This is the turning body of the camera head, with drives and a circuit board inside. It must hold a gas explosion of 10 bar, stand outdoors without a coat, and stay light, since it sits on top of the robot.

Datum: its lower end, z = 0; 0° is forward.

- Below: it drops over a 144 mm spigot, 34 mm long, onto a 150 mm flange. Six radial M6 screws at z = 13, from 30° in steps of 60°.
- Tilt bearings' bosses: 56 mm, at ±90°, z = 220. Lamp housing: 36 mm spigot at 0°, z = 75. All three become one with it.
- Above: a lid with a 130 mm spigot, 32 mm long, and eight M4 screws on a 140 mm circle. A drive hangs from the lid and reaches down from 60 mm above the tilt axis.
- Both spigots are 0.05 mm smaller than their bores. These joints are flame paths, at least 25 mm long: their gap may reach 0.15 mm on the diameter and no more, or a blast inside can light the gas outside.

Total height 330 mm at most. We build 60 a year.

Stainless 316 needs no paint and welds without losing its strength, which matters with three bosses welded in. It is heavy, so the wall has to be thin: at 3 mm, 150 outside and 144 inside, the blast gives 1 × 72 / 3 = 24 MPa.

The top can't be that thin, because M4 threads must go into its end. There a collar, 34 mm deep, narrows the bore to 130 mm. Its 10 mm wall leaves 3 mm on both sides of each screw and takes the lid's whole spigot. The blast pulls 13.3 kN on the lid, 1.7 kN a screw.

The column is 300 mm tall, which puts its rim 80 mm above the tilt axis, over the hanging drive.

It is turned from tube in two chuckings, and the holes for the bosses are milled. Both bores are honed to gauge only after welding, because the heat would spoil their close fit.

CAD program (CadQuery, mm):

```python
"""Column. Its lower end lies at z = 20 here, so every height is 20 more than in the brief; x points forward."""

import cadquery as cq

PITCH = {3: 0.5, 4: 0.7, 5: 0.8, 6: 1, 8: 1.25, 10: 1.5, 12: 1.75, 16: 1.5, 18: 1, 20: 1.5, 22: 1.5, 25: 1.5, 50: 1.5, 56: 1.5}
CLEAR = {3: 3.4, 4: 4.5, 5: 5.5, 6: 6.6, 8: 9, 10: 11}
EDGE = 0.5  # lead-in on turned edges
TAP_SPARE = 2.5
TILT_Z = 930
HEAD_Z = 690
COLUMN_D = 150
COLUMN_FROM = 20
COLUMN_TO = 320
POD_Z = 95
TILT_AT = TILT_Z - HEAD_Z
COLUMN_BORE = 144
COLUMN_MOUTH = 130
COLUMN_COLLAR = 34
COLUMN_BOLT_Z = 33
COLUMN_BOLT_TURNS = range(30, 360, 60)
TILT_BOSS_D = 56
POD_SPIGOT = 36


def tap(places, d, depth, spare=TAP_SPARE):
    """Blind tapped holes, drilled so many pitches deeper than the thread."""
    thread = places.circle(d / 2).extrude(-depth)
    core = places.circle((d - PITCH[d]) / 2).extrude(-(depth + spare * PITCH[d]), combine=False)
    return thread.union(core)


bore = (
    cq.Workplane("XY", origin=(0, 0, COLUMN_FROM))
    .circle(COLUMN_BORE / 2)
    .extrude(COLUMN_TO - COLUMN_COLLAR - COLUMN_FROM)
)
column = (
    cq.Workplane("XY", origin=(0, 0, COLUMN_FROM))
    .circle(COLUMN_D / 2)
    .circle(COLUMN_MOUTH / 2)
    .extrude(COLUMN_TO - COLUMN_FROM)
    .cut(bore)
)

# the collar's lower lip, then both ends
column = column.faces("-Z").faces(">Z").edges(cq.selectors.RadiusNthSelector(0)).chamfer(EDGE)
column = column.edges("<Z or >Z").chamfer(EDGE)

cap_bolts = cq.Workplane("XY", origin=(0, 0, COLUMN_TO)).polarArray(140 / 2, 0, 360, 8)
column = column.cut(tap(cap_bolts, 4, 10))

tilt = cq.Workplane("XZ", origin=(0, 0, TILT_AT)).circle(TILT_BOSS_D / 2).extrude(COLUMN_D, both=True)
pod = cq.Workplane("YZ", origin=(0, 0, POD_Z)).circle(POD_SPIGOT / 2).extrude(COLUMN_D)
column = column.cut(tilt).cut(pod)

bolt = cq.Workplane("YZ", origin=(0, 0, COLUMN_BOLT_Z)).circle(CLEAR[6] / 2).extrude(COLUMN_D)
for turn in COLUMN_BOLT_TURNS:
    column = column.cut(bolt.rotate((0, 0, 0), (0, 0, 1), turn))  # deburred inside, for the O-ring passes

result = column
```
